Four of these hold up each floating plate in a force-sensing robot fingertip, and they are its only spring and its only guide. The plate's flat underside is 2.5 mm above a fixed deck, both of glass-filled plastic, with facing 2.1 mm holes, 0.8 mm deep in the deck and at least 1.3 mm in the plate. Together the four should yield 0.1 to 0.2 mm under a 35 N press and 0.2 to 0.4 mm under 17 N sideways. A press on a plate's corner can put 36 N on one of them, and stops end sideways travel at about 0.6 mm. They are fixed in a jig, must not slip, and sit sealed from the weather. We use 4,800 a year.

Sideways softness with firm support suggests a short, fat rubber post bonded at both ends. I choose natural rubber of Shore 70A: it springs back well, and cyanoacrylate bonds it, which it hardly does with silicone.

At 5 mm across and 2.5 mm high, with a shear modulus near 1.7 MPa, four posts give 53 N/mm sideways and about 240 N/mm in pressing. That is 0.32 mm at 17 N and 0.15 mm at 35 N. A 36 N corner load squeezes one post 0.6 mm, a quarter of its height, which needs a test.

The flat ends carry the bond. A 2 mm spigot, 0.7 mm long, at each end only centres the post and stops short of the bottom of either hole. Both ends are alike, so it can't be fitted upside down, and it presses in a plain two-part mould.

The part in CadQuery (millimetres):

```python
"""Pillar. The floating plate's spring and guide, alike either way up. Its flat ends are bonded to deck and plate, and its spigots centre it."""

import cadquery as cq

PILLAR_D, PILLAR_H = 5, 2.5  # Shore 70A
SPIGOT_D = 2
SPIGOT_H = 0.7
LEAD_IN = 0.3

result = (
    cq.Workplane("XY", origin=(0, 0, -SPIGOT_H))
    .circle(SPIGOT_D / 2)
    .extrude(PILLAR_H + 2 * SPIGOT_H)
    .edges("%CIRCLE")
    .chamfer(LEAD_IN)
    .union(cq.Workplane("XY").circle(PILLAR_D / 2).extrude(PILLAR_H))
)
```
